A domed cover sits round the robot's neck, and its cut edge needs a frame that also locates it. Design the frame for one half, front or rear; they are alike. That makes 300 a year.

It is bonded onto the torso shell, whose top is 872 mm high and curves fore and aft with a radius of 176.5 mm in the middle. At 160 mm to the side the radius is 161.5 mm and the top 1.2 mm lower, as the shell rolls in toward its edge. That edge lies 187 mm from the middle, at the seam to the side cover.

The dome is 3 mm thick, and the underside of its edge stands about 1 mm clear of the shell. Seen looking down on the chest at 45 degrees, it needs a U-shaped frame with an inner width of 294 mm, 120 mm corners and a 180 mm bow; the bow's lowest point is 64 mm down the slope from the robot's axis at height 695. The dome is glued against the bow.

Front and rear frames meet at the middle plane with a 0.8 mm gap. Visitors' hands brush over the edge. Our moulding press takes up to 350 mm.

The frame bends in two directions over the shoulders, so a strip cut from sheet wouldn't lie flat on them. At 320 mm wide it fits the press, and I mould it in ABS, which bonds to the ABS shell.

The mould opens along the 45 degree viewing line. Edges straight along that line would have no draft and would drag in the mould, so each has 1 degree, leaning in toward the crest; that takes about 0.1 mm off at the top. Along the legs the shell rises 40 mm toward the viewer, so a draft reckoned from one level would narrow the 294 mm opening by 1.4 mm where the halves meet. I splay the legs by 0.6 degrees to make up for it, which keeps the foot of the inner edge within 0.2 mm of its outline.

The rim stands 4.5 mm thick on 0.15 mm of glue. Its crest is thus 4.65 mm over the shell. The dome's edge, 3 mm thick and about 1 mm clear of the shell, reaches some 4.2 mm at the bow, so the rim's crest frames the cut there by about 0.5 mm. At the legs the two are all but level. The underside copies the torso's surface. Seen square to the slope, the band is 13 mm wide at its legs and grows to 28 mm at the bow, where the dome is bonded and most of the glue area lies.

The outer top edge has a 3.5 mm round for passing hands; the edge toward the dome has 1.8 mm.

The model, in CadQuery:

```python
"""Collar rim."""

import math
import cadquery as cq

BOND = 0.15  # glue line
TORSO_HALF = 187
TORSO_FRONT = 186
TORSO_TOP = 872
BELLY_Z, BELLY_R = 510, 2000
CROWN = 17
EDGE_ROLL = 11
SEAM = 0.8
COLLAR_Z, COLLAR_TILT = 695, 45  # the outlines are drawn on a plane that slopes through this height
COLLAR_OUT, COLLAR_OUT_START = (160, 130, 200), -44  # half width, corner radius, apex radius
COLLAR_IN, COLLAR_IN_START = (147, 120, 180), -62
RIM_T = 4.5
RIM_ROUNDS = (3.5, 1.8)
RIM_DRAFT, DRAFT_Z, LEG_RISE = 1, 165, 0.62  # degrees; height over the sloping plane at which the outlines hold; the shell's rise per mm of leg


def sin(degrees):
    return math.sin(math.radians(degrees))


def cos(degrees):
    return math.cos(math.radians(degrees))


def tan(degrees):
    return math.tan(math.radians(degrees))


def polar(r, degrees, centre=(0, 0)):
    return (centre[0] + r * cos(degrees), centre[1] + r * sin(degrees))


def u_parts(shape):
    """A U that opens toward -y: the centres of its right corner and its apex, and the angle at which they meet."""
    half, corner, apex = shape
    angle = math.degrees(math.acos((half - corner) / (apex - corner)))
    return (half - corner, 0), (0, (corner - apex) * sin(angle)), angle


def u_wire(workplane, shape, grow=0, leg=100, splay=0):
    """The outline of a U, grown all round, with straight legs that splay by an angle."""
    side, middle, angle = u_parts(shape)
    corner, apex = shape[1] + grow, shape[2] + grow
    end = side[0] + corner / cos(splay) + leg * tan(splay)
    right = [(end, -leg), polar(corner, splay, side), polar(corner, (splay + angle) / 2, side), polar(corner, angle, side)]
    left = [(-x, y) for x, y in right]
    return (
        workplane.moveTo(*right[0])
        .lineTo(*right[1])
        .threePointArc(right[2], right[3])
        .threePointArc(polar(apex, 90, middle), left[3])
        .threePointArc(left[2], left[1])
        .lineTo(*left[0])
        .close()
        .val()
    )


def shoulder_arc(x):
    """Centre (y, z) and radius of the shoulder at x, and how far the edge rolls in there."""
    belly = BELLY_R - TORSO_FRONT + CROWN * (x / TORSO_HALF) ** 2
    rise = TORSO_TOP - BELLY_Z
    top = (BELLY_R**2 - belly**2 - rise**2) / (2 * (BELLY_R - rise))
    return (0, TORSO_TOP - top), top, EDGE_ROLL * (x / TORSO_HALF) ** 14


def collar_plane():
    """The sloping plane on which the collar's front outline is drawn; its y runs down the chest."""
    return cq.Plane(origin=(0, 0, COLLAR_Z), xDir=(-1, 0, 0), normal=(0, -sin(COLLAR_TILT), cos(COLLAR_TILT)))


def collar_outline(shape, start, draft=0):
    """All that lies within one of the collar's front outlines. With draft it widens upward, and its legs splay to keep their feet in line on the shell."""
    ends = []
    for z in (40, 260):
        workplane = cq.Workplane(collar_plane()).workplane(offset=z).center(0, start)
        ends.append(u_wire(workplane, shape, (z - DRAFT_Z) * tan(draft), 200, LEG_RISE * draft))
    return cq.Workplane(obj=cq.Solid.makeLoft(ends))


def shoulders_form(over, half):
    """The top of the torso, front and rear, grown by over."""
    sections = []
    for k in range(-7, 8):
        x = half * sin(10 * k) / sin(70)
        centre, r, roll = shoulder_arc(x)
        points = [polar(r - roll + over, a, centre) for a in (5, 90, 175)]
        section = cq.Workplane("YZ", origin=(x, 0, 0)).moveTo(*points[0]).threePointArc(points[1], points[2]).close()
        sections.append(section.val())
    return cq.Workplane(obj=cq.Solid.makeLoft(sections))


def lies_on(edge, forms):
    """Whether the middle of an edge lies on the surface of every form."""
    middle = cq.Vertex.makeVertex(*edge.positionAt(0.5).toTuple())
    return all(form.shells().val().distance(middle) < 0.01 for form in forms)


outside = shoulders_form(BOND + RIM_T, 166)
outer = collar_outline(COLLAR_OUT, COLLAR_OUT_START, draft=-RIM_DRAFT)
inner = collar_outline(COLLAR_IN, COLLAR_IN_START, draft=RIM_DRAFT)
front = cq.Workplane("XZ", origin=(0, -SEAM / 2, 0)).rect(2000, 2000).extrude(1000)

rim = outside.intersect(outer).cut(inner).intersect(front)
for outline, r in zip((outer, inner), RIM_ROUNDS):
    rim = rim.edges().filter(lambda e: lies_on(e, (outside, outline))).fillet(r)
rim = rim.cut(shoulders_form(BOND, 176))

result = rim
```
